Beside a glass conveyor, a small guided air cylinder lies level and pushes sheets sideways; it is screwed by its rear end to an upright plate, and a support is wanted under it that also covers the moving slide from below. Taking the plate's face as datum, the cylinder is 80 mm long and 70 mm wide, its slide reaches 102 mm at rest and 127 mm when out, and a conveyor beam begins at 160 mm. The plate offers two M6 clearance holes 36 mm apart, 33 mm below the cylinder's axis; the cylinder's underside is 18 mm below that axis and the slide's 16 mm. Allow for a hand leaning on the end with 100 N. We build 16 a year.

A solid bar is enough: 60 × 30 mm flat in 6061, sawn to 135 mm, drilled and tapped in one end, tumbled and anodised.

With the screws on its mid-height, the 30 mm thickness brings the top face exactly to the cylinder's underside. The slide's underside is 2 mm higher, so it moves without rubbing. The length covers the slide at full stroke with 8 mm to spare and stays 25 mm short of the conveyor beam.

Two M6 threads, 16 mm deep, hold it to the plate. A 100 N hand at the end gives 13.5 N m. Over the 15 mm from the screws to the lower edge, that is 900 N, or 450 N for each screw, a small part of an M6 screw's preload.

CAD program (CadQuery, mm):

```python
"""Pusher saddle."""

import math
import cadquery as cq

PITCH = {6: 1}  # ISO 261
DRILL_POINT = 118
SADDLE = (135, 60, 30)
SADDLE_SCREWS = 36


def tapped(m, thread):
    """A blind tapped hole from the origin along +X."""
    pitch = PITCH[m]
    d = m - pitch
    depth = thread + 3 * pitch
    tip = d / 2 / math.tan(math.radians(DRILL_POINT / 2))
    return (
        cq.Workplane("XY")
        .polyline([(0, 0), (0, m / 2), (thread, m / 2), (thread, d / 2), (depth, d / 2), (depth + tip, 0)])
        .close()
        .revolve(360, (0, 0, 0), (1, 0, 0))
    )


screw = tapped(6, 16)

result = (
    cq.Workplane("XY")
    .box(*SADDLE, centered=(False, True, True))
    .cut(screw.translate((0, -SADDLE_SCREWS / 2, 0)))
    .cut(screw.translate((0, SADDLE_SCREWS / 2, 0)))
)
```
